Two of these beams lie side by side and form the back of a toy animal built from blocks. Small children press them on and pull them off.

Measured from the middle of the beam's underside:
- Its place on the block grid is 160 x 40, with other blocks close beside it. The next layer starts 20 higher.
- It sits on studs 10 across and 4.5 high: four round x = -60 and four round x = 60, at a pitch of 20. It must also fit studs at any other place of the 8 x 2 grid.
- Blocks above need the same studs at all 16 places.
- Axles 6 across, with four arms 2.8 wide, plug into any stud from above without turning. Midway between four studs they pass through and turn freely.
- It carries under 3 N of weight. Four studs should let go at about 12 N.
- Indoor use; 100,000 a year.

Grip and price decide this part, not strength: 3 N is nothing to a beam 20 deep. I mould it in ABS, as an open box of 159.8 x 39.8 x 20, which leaves 0.2 to its neighbours. Walls are 1.5, the roof is 1.8, and the draft is 0.7°.

Seven tubes 18.3 across stand between the lower studs, and a rib runs from the wall to each stud beside it. Both press 0.02 into the studs. They start 0.5 inside the rim and have a lead-in, so that a child needn't aim exactly.

Each stud has a cross bore 6.05 across that runs on through the roof. It holds an axle's arms, and cores out what would be a solid lump that sinks as it cools. Over each tube a round hole of 6.4 lets an axle turn.

The model, in FreeCAD:

```python
"""Brick 2x8."""

import math
import FreeCAD as App
import Part
from FreeCAD import Vector

PITCH = 20  # stud to stud, and the height of a brick
HALF = PITCH / 2
PLAY = 0.2  # a brick is so much smaller than its place on the grid
CORNER = HALF - PLAY / 2
WALL = 1.5
ROOF = 1.8
EDGE = 0.5
DRAFT = 0.7
SLOPE = math.tan(math.radians(DRAFT))
STUD_D = 10
STUD_H = 4.5
STUD_EDGE = 0.4
RIB_GRIP = 0.02  # each rib and tube presses so far into a stud: some 12 N for a 2 x 2 brick, from moulds held to 0.02
LEAD_IN = 0.3
SET_BACK = 0.5  # ribs and tubes end so far inside the rim
RIB = 1.2
GRIP_RIB = 1.5
TUBE_D = PITCH * math.sqrt(2) - STUD_D  # between four studs
HOLE_D = 6.4  # an axle turns in it
AXLE_D = 6
AXLE_ARM = 2.8
AXLE_PLAY = 0.05  # an axle's shank is free in the cross bores; only the sprung prongs at its ends, 6.3 across when free, grip there, with some 7 N
CROSS_D = AXLE_D + AXLE_PLAY
CROSS_FILLET = 0.5
UP = Vector(0, 0, 1)


def outline(nx, ny, inset=0.0, z=0.0):
    """Plan of a block of nx by ny studs."""
    x, y = (nx - 1) * HALF, (ny - 1) * HALF  # the corners are round about the outermost studs
    arcs = [Part.makeCircle(CORNER - inset, Vector(cx, cy, z), UP, start, start + 90)
            for cx, cy, start in ((x, y, 0), (-x, y, 90), (-x, -y, 180), (x, -y, 270))]
    edges = []
    for arc, following in zip(arcs, arcs[1:] + arcs[:1]):
        edges += [arc, Part.makeLine(arc.Vertexes[-1].Point, following.Vertexes[0].Point)]
    return Part.Wire(edges)


def block(nx, ny, height, inset=0.0, edge=0.0):
    """The drafted body of a block, or with an inset the room inside it."""
    body = Part.makeLoft([outline(nx, ny, inset), outline(nx, ny, inset + height * SLOPE, height)], True, True)
    if edge:
        body = body.makeFillet(edge, [e for e in body.Edges if e.CenterOfMass.z > height - 0.01])
    return body


def cross(d=CROSS_D, arm=AXLE_ARM + AXLE_PLAY):
    """Section of a cross bore or of an axle."""
    r, a = d / 2, arm / 2
    tip = math.sqrt(r**2 - a**2)
    start = a + CROSS_FILLET
    middle = start - CROSS_FILLET * math.sqrt(0.5)
    quarter = [
        Part.makeLine(Vector(tip, a, 0), Vector(start, a, 0)),
        Part.Arc(Vector(start, a, 0), Vector(middle, middle, 0), Vector(a, start, 0)).toShape(),
        Part.makeLine(Vector(a, start, 0), Vector(a, tip, 0)),
        Part.Arc(Vector(a, tip, 0), Vector(0, r, 0), Vector(-a, tip, 0)).toShape(),
    ]
    return Part.Face(Part.Wire([e.rotated(Vector(0, 0, 0), UP, 90 * i) for i in range(4) for e in quarter]))


def cross_bore(depth):
    """A cross bore from z = 0 downward."""
    return cross().extrude(Vector(0, 0, -depth))


def stud():
    body = post(STUD_D, STUD_H)
    return body.makeFillet(STUD_EDGE, [e for e in body.Edges if e.CenterOfMass.z > STUD_H - 0.01])


def grip_tube(d, depth):
    """The tube under a block that stands between the studs below; the block's rim is at z = 0."""
    outer, inner = d / 2 + RIB_GRIP + (SET_BACK + LEAD_IN) * SLOPE, d / 2 - RIB
    lead_in = Part.makeCone(outer - LEAD_IN / 2, outer, LEAD_IN, Vector(0, 0, SET_BACK))
    body = Part.makeCone(outer, d / 2 + RIB_GRIP + depth * SLOPE, depth - SET_BACK - LEAD_IN,
                         Vector(0, 0, SET_BACK + LEAD_IN))
    room = Part.makeCone(inner, inner - (depth - SET_BACK) * SLOPE, depth - SET_BACK, Vector(0, 0, SET_BACK))
    return lead_in.fuse(body).cut(room)


def grip_rib(depth, reach=CORNER - WALL / 2):
    """The rib between a wall and a stud that stands at the origin."""
    nose = STUD_D / 2 - RIB_GRIP - (SET_BACK + LEAD_IN) * SLOPE
    thick = GRIP_RIB / 2 + (depth - SET_BACK) * SLOPE
    side = [(nose + LEAD_IN, SET_BACK), (reach, SET_BACK), (reach, depth),
            (STUD_D / 2 - RIB_GRIP - depth * SLOPE, depth), (nose, SET_BACK + LEAD_IN)]
    front = [(-GRIP_RIB / 2, SET_BACK), (GRIP_RIB / 2, SET_BACK), (thick, depth), (-thick, depth)]
    side_face = Part.Face(Part.makePolygon([Vector(x, -thick - 1, z) for x, z in side + side[:1]]))
    front_face = Part.Face(Part.makePolygon([Vector(0, y, z) for y, z in front + front[:1]]))
    return side_face.extrude(Vector(0, 2 * (thick + 1), 0)).common(front_face.extrude(Vector(PITCH, 0, 0)))


def grid(nx, ny, z=0.0):
    return [Vector((i - (nx - 1) / 2) * PITCH, (j - (ny - 1) / 2) * PITCH, z) for i in range(nx) for j in range(ny)]


def rib_places(nx, ny):
    """One rib from each outer stud to each wall beside it."""
    x, y = (nx - 1) * HALF, (ny - 1) * HALF
    return ([App.Placement(Vector(side * x, 0, 0) + place, App.Rotation(UP, 90 - 90 * side))
             for side in (1, -1) for place in grid(1, ny)]
            + [App.Placement(Vector(0, side * y, 0) + place, App.Rotation(UP, 90 * side))
               for side in (1, -1) for place in grid(nx, 1)])


def post(d, height):
    """A drafted round boss or hole that is d across at z = 0."""
    return Part.makeCone(d / 2, d / 2 - height * SLOPE, height)


def brick(nx, ny):
    """A brick at least two studs wide and long."""
    depth = PITCH - ROOF
    part = block(nx, ny, PITCH, edge=EDGE).cut(block(nx, ny, depth, WALL))

    tube, rib, knob = grip_tube(TUBE_D, depth), grip_rib(depth), stud()
    added = [tube.translated(place) for place in grid(nx - 1, ny - 1)]
    added += [rib.transformed(place.toMatrix()) for place in rib_places(nx, ny)]
    added += [knob.translated(place) for place in grid(nx, ny, PITCH)]
    part = part.multiFuse(added).removeSplitter()

    bore = cross_bore(STUD_H + ROOF)
    removed = [bore.translated(place) for place in grid(nx, ny, PITCH + STUD_H)]
    removed += [Part.makeCylinder(HOLE_D / 2, ROOF + 1, place) for place in grid(nx - 1, ny - 1, depth - 1)]
    return part.cut(removed).removeSplitter()


result = brick(8, 2)
Part.show(result)
```
